The last turning member of a welding robot carries the torch and lets its 17 mm cable pass through the middle. Heights count along its axis from the wrist centre. A crossed roller bearing, 50 x 66 x 8, sits at 60 to 68. Behind it a ring gear with a 38 bore ends against the bearing's inner ring; its 50 mm recess has its floor at 54, and eight M3 screws of class 12.9 come through it on a 44 circle. A 56 mm lip seal runs at 80 to 88, in a cap whose zero mark stands at 0°; the flange needs one to match. The torch's insulating mount seats at 100 over a 63 spigot, 10 long, with four M4 on a 48 circle and a 4 mm dowel at 22.5°. The load is 10 kg with a 22 N m moment, and the drive peaks at 40 N m. Grease lies inside and spatter outside. Plan for 1,500 a year.

All of this sits round one axis, so I turn the flange from C45 and blacken it. The seal track is hardened and ground together with the bearing seat and the spigot, which keeps the three true to each other.

The bore is 38, the same as the gear's, and gives the cable room to bend and twist. The rear end stops at 54.1, 0.1 short of the gear's floor. The eight M3 screws therefore pull the gear against the bearing and clamp its inner ring on the shoulder at 68. At about 4 kN each, the friction at the bearing ring holds 8 x 4,000 x 0.15 x 0.026 = 125 N m against the peak of 40. Their 44 circle is the middle of the wall between 38 and 50. A cone on the 56 diameter leads the seal on and still leaves a 1.4 wide shoulder, with its edge broken by 0.4. The front face has eight M4 threads, so the mount can be turned in steps of 45° if the dowel is left out.

The part in CadQuery (millimetres):

```python
"""Tool flange."""

import math
import cadquery as cq

FLANGE_AHEAD = 100
EDGE = 0.4  # chamfer on turned edges
SLIP = 0.03  # off the diameter of each spigot
MARK_DEPTH = 0.7  # the zero marks of two links stand in line when their axis is at 0
DOWEL_TIGHT = 3.98
PITCH = {3: 0.5, 4: 0.7}
MITRE_CIRCLE = 44
TOOL_CIRCLE = 48
BACK = 54.1


def bore(d, depth, drill, drill_depth):
    """A cutter that goes down from the origin: the finished bore, then the drilled hole with its point."""
    return (
        cq.Workplane("XZ")
        .moveTo(0, 0)
        .lineTo(d / 2, 0)
        .lineTo(d / 2, -depth)
        .lineTo(drill / 2, -depth)
        .lineTo(drill / 2, -drill_depth)
        .lineTo(0, -drill_depth - drill / 2 * math.tan(math.radians(20)))
        .close()
        .revolve()
        .val()
    )


def tapped(m, depth):
    return bore(m, depth, round(m - PITCH[m] + 0.001, 1), depth + 2 * PITCH[m])


def reamed(d, depth):
    return bore(d, depth, round(d - 0.2, 1), depth + 1)


rim = (63 - SLIP) / 2

# Half section, with a cone of 20 degrees over which a lip seal slides on
body = (
    cq.Workplane("XZ")
    .polyline(
        [
            (19 + EDGE, BACK),
            (25 - EDGE, BACK),
            (25, BACK + EDGE),
            (25, 68),
            (26.8 - EDGE, 68),
            (26.937, 68.376),
            (28, 71.3),
            (28, 90),
            (rim - EDGE, 90),
            (rim, 90 + EDGE),
            (rim, FLANGE_AHEAD - EDGE),
            (rim - EDGE, FLANGE_AHEAD),
            (19 + EDGE, FLANGE_AHEAD),
            (19, FLANGE_AHEAD - EDGE),
            (19, BACK + EDGE),
        ]
    )
    .close()
    .revolve()
)

front = cq.Workplane("XY", origin=(0, 0, FLANGE_AHEAD))
back = cq.Workplane(cq.Plane(origin=(0, 0, BACK), xDir=(1, 0, 0), normal=(0, 0, -1)))

tool_thread = tapped(4, 8)
tool_holes = front.polarArray(TOOL_CIRCLE / 2, 0, 360, 8).eachpoint(lambda at: tool_thread.moved(at))

dowel = reamed(DOWEL_TIGHT, 6)
dowel_hole = front.polarArray(TOOL_CIRCLE / 2, 22.5, 360, 1).eachpoint(lambda at: dowel.moved(at))

mitre_thread = tapped(3, 9)
mitre_holes = back.polarArray(MITRE_CIRCLE / 2, 0, 360, 8).eachpoint(lambda at: mitre_thread.moved(at))

# V-shaped zero mark on the rim
zero_mark = (
    cq.Workplane("YZ", origin=(31.5 - MARK_DEPTH + 0.05, 0, 92.5))
    .slot2D(5 + 2 * 0.05, 2 * 0.05, 90)
    .workplane(offset=2 - 0.05)
    .slot2D(5 + 2 * 2, 2 * 2, 90)
    .loft(ruled=True)
)

result = body.cut(tool_holes).cut(dowel_hole).cut(mitre_holes).cut(zero_mark)
```
